The last joint of a small robot needs a case that holds its gear ring, its bearing and its seal on one axis. Heights run forward from the case's rear face.

- Rear: a plate, 80 in diameter, with an O-ring 60 inside and 1 thick in its face. Six M4 screws on 72, heads 7 wide in front, hold case and plate to the wrist.
- Gear ring: 60 outside, front face at 2.5; twelve M3 on 54 from behind, reaching 5.5 past it. The gear's cup, 43 in diameter, passes through.
- Bearing: 55 outside, from 26.5 to 36.5, put in from the front; a ring nut M56 × 0.75 clamps it up to 40.5.
- Seal: 58 outside, from 40.5 to 47.5, round the 40 mm tool flange.
- A zero mark must be visible from the front.

It carries 17 N m peak and 150 N at the flange. Hands and grippers touch it, so paint would soon wear off. 100 a year.

Bare metal that is handled all day shouldn't rust, so I take stainless 303, which also machines well. The case is turned from hollow bar. Bearing seat, thread and the gear ring's pilot are cut in one chucking, which keeps them on one axis.

The screw heads on 72 leave 65 mm between them, so the body is 64. Behind it a collar of 80, 6.5 thick, takes the six screws and closes on the O-ring. Inside, from the front: a 58 seat for the seal, the M56 thread with a relief behind it, and the bearing's seat against a lip of 49. Behind the lip the bore opens to 58. Walls there are 3 mm, ample for these loads.

The gear ring is screwed to an inner flange 6 mm thick, tapped right through, with a 48 bore that the cup passes. A nick, 2.5 wide and 1 deep, in the front rim is the zero mark.

The part in FreeCAD (millimetres):

```python
"""Nose. z points forward and is 0 at the front rim; the rear face, from which the brief measures, lies at z = -47.5."""

import math
import FreeCAD as App
import Part
from FreeCAD import Vector

FIT = 0.04
TIGHT = 0.02
CLEAR = {3: 3.4, 4: 4.5, 5: 5.5, 6: 6.6, 10: 11}
WRIST_BEARING = (30, 55, 10)  # crossed rollers
NOSE_SEAL = (40, 58, 7)
SPLINE_D = 60
SPLINE_PCD = 54
SPLINE_SCREWS = 12
SPLINE_Z = -45
WRIST_BEARING_Z = -11
WRIST_LIP_D = 49
BEARING_NUT = (47, 56, 4)
THREAD_RELIEF, CASE_ROOM, CASE_ROOM_Z, CASE_FLANGE_BORE = (56.5, 1.5), 58, (-39, -24), 48  # the room lies between the spline's flange and the bearing's shoulder
NOSE_D, NOSE_Z, COLLAR_D, COLLAR_PCD, COLLAR_Z = 64, 0, 80, 72, (-47.5, -41)
ZERO_NICK = (8, 2.5, 1)


def polar(radius, angle):
    return radius * math.cos(math.radians(angle)), radius * math.sin(math.radians(angle))


def circle_of(z, diameter, count, start=0):
    return [Vector(*polar(diameter / 2, start + 360 * k / count), z) for k in range(count)]


NUT_Z = WRIST_BEARING_Z + BEARING_NUT[2]


def half_section(*corners, lead_in):
    """A turned section through corners (diameter, z), with a lead-in on each outside corner that has room for one."""
    points = [Vector(d / 2, 0, z) for d, z in corners]
    sense = sum(a.cross(b).y for a, b in zip(points, points[1:] + points[:1]))
    broken = []
    for before, point, after in zip(points[-1:] + points[:-1], points, points[1:] + points[:1]):
        a, b = before - point, after - point
        size = min(lead_in, 0.3 * a.Length, 0.3 * b.Length)
        if point.x > 0 and size >= 0.2 and b.cross(a).y * sense > 0 and abs(a.dot(b)) < 1e-6:
            broken += [point + a * (size / a.Length), point + b * (size / b.Length)]
        else:
            broken.append(point)
    return Part.Face(Part.makePolygon(broken + broken[:1]))


def holes(places, diameter, depth):
    return [Part.makeCylinder(diameter / 2, depth, place, Vector(0, 0, -1)) for place in places]


def collar_threads(z):
    return circle_of(z, COLLAR_PCD, 6, 30)


def spline_threads(z):
    return circle_of(z, SPLINE_PCD, SPLINE_SCREWS)


def gear_case(*mouth):
    """Case of a cup set. The circular spline is screwed to its inner flange; the crossed roller bearing goes in from the front,
    where a threaded ring clamps it. mouth runs from the outside's top to that thread."""
    tight, thread, shoulder = WRIST_BEARING[1] - TIGHT, BEARING_NUT[1], WRIST_BEARING_Z - WRIST_BEARING[2]
    (relief, relief_w), (flange, room_top) = THREAD_RELIEF, CASE_ROOM_Z
    section = half_section((SPLINE_D, COLLAR_Z[0]), (COLLAR_D, COLLAR_Z[0]), (COLLAR_D, COLLAR_Z[1]), (NOSE_D - FIT, COLLAR_Z[1]), *mouth,
                           (thread, NUT_Z), (thread, WRIST_BEARING_Z), (relief, WRIST_BEARING_Z), (relief, WRIST_BEARING_Z - relief_w), (tight, WRIST_BEARING_Z - relief_w),
                           (tight, shoulder), (WRIST_LIP_D, shoulder), (WRIST_LIP_D, room_top), (CASE_ROOM, room_top), (CASE_ROOM, flange),
                           (CASE_FLANGE_BORE, flange), (CASE_FLANGE_BORE, SPLINE_Z), (SPLINE_D, SPLINE_Z), lead_in=0.4)
    case = section.revolve(Vector(0, 0, 0), Vector(0, 0, 1), 360)
    case = case.cut(holes(collar_threads(COLLAR_Z[1]), CLEAR[4], COLLAR_Z[1] - COLLAR_Z[0]))
    return case.cut(holes(spline_threads(flange), 3, flange - SPLINE_Z))


nose = gear_case((NOSE_D - FIT, NOSE_Z), (NOSE_SEAL[1], NOSE_Z), (NOSE_SEAL[1], NUT_Z))

# zero nick, across the rim on the +y side
length, width, depth = ZERO_NICK
nose = nose.cut(Part.makeBox(width, length, depth, Vector(-width / 2, NOSE_D / 2 - 6, NOSE_Z - depth)))

result = nose
Part.show(result)
```
